For the control box of a gate drive we need the half that goes on the wall and carries everything inside. Datum: the middle of its back, with "up" along the wall.

- Circuit board: 170 x 116 mm, centred 46 mm down, six screws in a grid of 80 x 106 mm pitch
- Transformer: 1.5 kg, centred 85 mm up, four screws at 64 x 47 mm
- Two capacitors: 35 x 70 mm, upright along the wall, 67 mm either side of the middle, each held by an M8 stud at its top end, 112 mm up
- Five cables: M16 glands, 19 mm across flats, in the lower end
- Lid: four tapping screws at 166 x 252 mm, landing 73.5 mm from the wall, with a foam gasket 3 mm thick between it and our rim

It may cover 230 x 330 mm of wall, glands included. It faces sun and rain, IP54. 8,000 a year.

Sun and rain point to ASA, and 8,000 a year to a mould. The tray is 195 x 277 mm at its rim and 71.5 mm deep, with 2.5 mm walls and 2° of draft.

Board and transformer stand on ten bosses that hold them 10 mm off the back. Each capacitor's stud drops into a rib slotted from above, so its nut can be tightened before the board goes in. The lid's pillars rise 2 mm above the rim and give the lid a hard stop, with the gasket squeezed from 3 to 2 mm. They are cored from the back, since solid ones would sink and cool slowly.

The five gland holes, 16.2 mm wide, sit 30 mm apart in the lower end, which leaves 8 mm between the hexagons' corners. They are drilled in a jig, square to the drafted wall, which saves a slide in the mould. The wall screws' places are thinned to 0.8 mm, so only those used are opened.

CAD program (build123d, mm):

```python
"""Box base."""

import math
from functools import cache
from build123d import *

DRAFT = 2
SEAT_DRAFT = 0.6
CLEARANCE = {3: 3.4, 4: 4.5, 5: 5.5, 6: 6.4, 8: 9}  # holes for metric screws
GLAND_HOLE_D = 16.2
BOX_W = 200
BOX_L = 282
BOX_WALL = 2.5
BOX_CORNER = 8
BASE_H = 71.5
BAND_TO = 76
LID_SCREWS = (166, 252)
PILLAR_D, PILLAR_CORE_D, PILLAR_CORE_L, PILLAR_RIB_H = 8.4, 6.4, 55.5, 30
LID_SEAT_Z = BAND_TO - BOX_WALL
BOARD_Y = -46
BOARD_Z = 10
BOARD_HOLES = (80, 106)
TRANSFORMER_Y = 85
TRANSFORMER_FEET = (64, 47)
CAPACITOR_AT = (67, 112, 22)
CAPACITOR_RIB_T = 3
WALL_HOLES, WALL_HOLE_SKIN, ENTRY_COUNT, ENTRY_PITCH, ENTRY_Z = (130, 254), 0.8, 5, 30, 30


def tan(degrees):
    return math.tan(math.radians(degrees))


def drafted(d, height, draft=DRAFT):
    """A boss or a cored hole that stands on the current place, d across at its foot."""
    with BuildPart(mode=Mode.PRIVATE) as cone:
        Cone(d / 2, d / 2 - height * tan(draft), height, align=ON_FOOT)
    return cone.part


ON_FOOT = (Align.CENTER, Align.CENTER, Align.MIN)
RIM_W, RIM_L = BOX_W - 2 * BOX_WALL, BOX_L - 2 * BOX_WALL
BOARD_BOSSES = [(x * BOARD_HOLES[0], BOARD_Y + y * BOARD_HOLES[1] / 2) for x in (-1, 0, 1) for y in (-1, 1)]
ENTRY_Y = -RIM_L / 2 + (BASE_H - ENTRY_Z) * tan(DRAFT)
ENTRIES = [Pos((k - (ENTRY_COUNT - 1) / 2) * ENTRY_PITCH, ENTRY_Y, ENTRY_Z) * Rot(90 + DRAFT, 0, 0) for k in range(ENTRY_COUNT)]
TRANSFORMER_BOSSES = [(x * TRANSFORMER_FEET[0] / 2, TRANSFORMER_Y + y * TRANSFORMER_FEET[1] / 2) for x in (-1, 1) for y in (-1, 1)]


def base_body(inset):
    lean = (BASE_H - inset) * tan(DRAFT)
    with BuildPart(mode=Mode.PRIVATE) as body:
        with BuildSketch(Plane.XY.offset(inset)):
            RectangleRounded(RIM_W - 2 * (inset + lean), RIM_L - 2 * (inset + lean), BOX_CORNER + 0.5 - inset - lean)
        extrude(amount=BASE_H - inset, taper=-DRAFT)
        fillet(body.faces().sort_by(Axis.Z)[0].edges(), 3.5 - inset)
    return body.part


@cache
def box_base_moulding():
    with BuildPart() as inside:
        # pillars for the lid's screws, tied to the end walls
        with Locations((0, 0, 1)):
            with GridLocations(*LID_SCREWS, 2, 2):
                add(drafted(PILLAR_D + 2 * (BASE_H - 1) * tan(SEAT_DRAFT), BASE_H - 1, SEAT_DRAFT))
        with BuildSketch(Plane.XY.offset(PILLAR_RIB_H)):
            with GridLocations(LID_SCREWS[0], LID_SCREWS[1] + 14, 2, 2):
                Rectangle(1.2, 10)
        extrude(amount=1 - PILLAR_RIB_H, taper=-SEAT_DRAFT)
        with Locations(*[(*at, 1) for at in BOARD_BOSSES + TRANSFORMER_BOSSES]):
            add(drafted(7.4, BOARD_Z - 1, 1))
        # slotted ribs for the capacitors' studs
        x, y, z = CAPACITOR_AT
        with BuildSketch(Plane.XY.offset(1)):
            with Locations((-x, y), (x, y)):
                Rectangle(30, CAPACITOR_RIB_T, align=(Align.CENTER, Align.MIN))
        extrude(amount=z + 10, taper=SEAT_DRAFT)
        with BuildSketch(Plane.XZ.offset(-y - 5)):
            with Locations((-x, z), (x, z)):
                Circle(4.25)
                Polygon((-4.25, 0), (4.25, 0), (4.7, 12), (-4.7, 12), align=None)
        extrude(amount=6, mode=Mode.SUBTRACT)
    with BuildPart() as room:
        add(base_body(BOX_WALL))
        add(inside.part, mode=Mode.SUBTRACT)
    with BuildPart() as base:
        add(base_body(0))
        add(room.part, mode=Mode.SUBTRACT)
        with Locations((0, 0, BASE_H)):
            with GridLocations(*LID_SCREWS, 2, 2):
                add(drafted(PILLAR_D, LID_SEAT_Z - BASE_H))
        with Locations(Pos(0, 0, LID_SEAT_Z) * Rot(180, 0, 0)):
            with GridLocations(*LID_SCREWS, 2, 2):
                add(drafted(3.4, 15.5, SEAT_DRAFT), mode=Mode.SUBTRACT)
        # the pillars are cored from the back
        with GridLocations(*LID_SCREWS, 2, 2):
            add(drafted(PILLAR_CORE_D, PILLAR_CORE_L, SEAT_DRAFT), mode=Mode.SUBTRACT)
        with Locations(*[Pos(*at, BOARD_Z) * Rot(180, 0, 0) for at in BOARD_BOSSES + TRANSFORMER_BOSSES]):
            add(drafted(2.8, BOARD_Z - 1.5, SEAT_DRAFT), mode=Mode.SUBTRACT)
        # knock-outs for the wall screws in the back
        with GridLocations(*WALL_HOLES, 2, 2):
            add(drafted(CLEARANCE[4], BOX_WALL - WALL_HOLE_SKIN, 3), mode=Mode.SUBTRACT)
    return base.part


with BuildPart() as base:
    add(box_base_moulding())
    with Locations(*ENTRIES):  # for the glands, in the end that is lowest on the wall
        Cylinder(GLAND_HOLE_D / 2, 4 * BOX_WALL, mode=Mode.SUBTRACT)

result = base.part
```
